- Job: take the knocks on the nose of a sewer crawler's pressurised hull, and cover the front edges of the lid and base plate stacked on it.
- Datum: the midpoint between two 4.5 mm holes through the hull's 19 mm nose wall. The holes lie 13.5 mm to each side and can be reached from inside.
- The middle of the flat nose face is 56 mm wide, and runs from 22 mm below the datum to 28 mm above. The lid and base edges continue it up to 35 mm.
- A separate shield plate, 31 mm wide and 2 mm thick, lies against the same plane from 29.5 to 40 mm up. It must come off without disturbing this part.
- The hull holds gas at 1 bar, which must not escape through the two holes.
- Sewage, grit, blows from stones.
- 150 a year.

The part has to be a bumper and a seal at once. I mill it from 6061, 10 mm thick, 56 wide and 57 high, so it covers the middle of the nose and, on both sides of the shield plate, the plate edges above it.

Its outer face is flat over the middle 28 mm and slopes back to 4 mm at the sides, so stones glance off. A notch 34 mm wide, from 28 mm up, leaves 1.5 mm round the shield plate, which can then be unscrewed alone.

The screws come from inside, so no head stands in the dirt. Their M4 threads are blind, and about 1.1 mm of metal remains ahead of the drill point. One O-ring groove, 35 mm inside, surrounds both holes, whose far edges lie 15.75 mm from the centre. The gas pushes with 0.1 MPa over a 39 mm circle, about 120 N, which is little for two M4 screws.

CAD program (CadQuery, mm):

```python
"""Front block. Stands on the nose, its thickness along z and the robot's up along y; a notch leaves two ears at its top."""

from math import radians, tan
import cadquery as cq

SIDES = (-1, 1)
PITCH = {2: 0.4, 2.5: 0.45, 3: 0.5, 4: 0.7, 5: 0.8, 6: 1, 8: 1.25}
DRILL_POINT = 140
SEAL_GROOVE, SEAL_DEPTH = 2.1, 1.15  # for 1.5 mm O-rings
DECK = 28
NOSE_HALF = 28
LID_T = 4
BLOCK_T, BLOCK_HIGH, BLOCK_FLAT, BLOCK_NOTCH, BLOCK_BEVEL, BLOCK_SCREW_Y = 10, 57, 14, 17, 6, 13.5
BASE_T = 3


def tap(m, grip):
    """Blind threads for screws that go in by grip."""
    core, depth = round(m - PITCH[m] + 0.001, 1 if m > 3 else 2), grip + 1.5 * PITCH[m] + 0.1
    drilled = depth + 1.5 * PITCH[m] + 0.1
    tip = drilled + core / 2 / tan(radians(DRILL_POINT / 2))
    return (
        cq.Workplane("XZ")
        .polyline([(0, 0), (m / 2, 0), (m / 2, depth), (core / 2, depth), (core / 2, drilled), (0, tip)])
        .close()
        .revolve(360, (0, 0, 0), (0, 1, 0))
    )


plan = [(-NOSE_HALF, 0), (NOSE_HALF, 0), (NOSE_HALF, BLOCK_T - BLOCK_BEVEL), (BLOCK_FLAT, BLOCK_T), (-BLOCK_FLAT, BLOCK_T), (-NOSE_HALF, BLOCK_T - BLOCK_BEVEL)]
block = (
    cq.Workplane("XZ", origin=(0, DECK + LID_T + BASE_T, 0))
    .polyline(plan)
    .close()
    .extrude(BLOCK_HIGH)
)

notch = (
    cq.Workplane("XY", origin=(0, DECK + 10, 0))
    .rect(2 * BLOCK_NOTCH, 20)
    .extrude(BLOCK_T)
    .edges("|Z")
    .fillet(6.2)
)
groove = cq.Workplane("XY").circle(35 / 2 + SEAL_GROOVE).circle(35 / 2).extrude(SEAL_DEPTH)
block = block.cut(notch).cut(groove)

screw_hole = tap(4, 6)
for s in SIDES:
    block = block.cut(screw_hole.translate((s * BLOCK_SCREW_Y, 0, 0)))

result = block
```
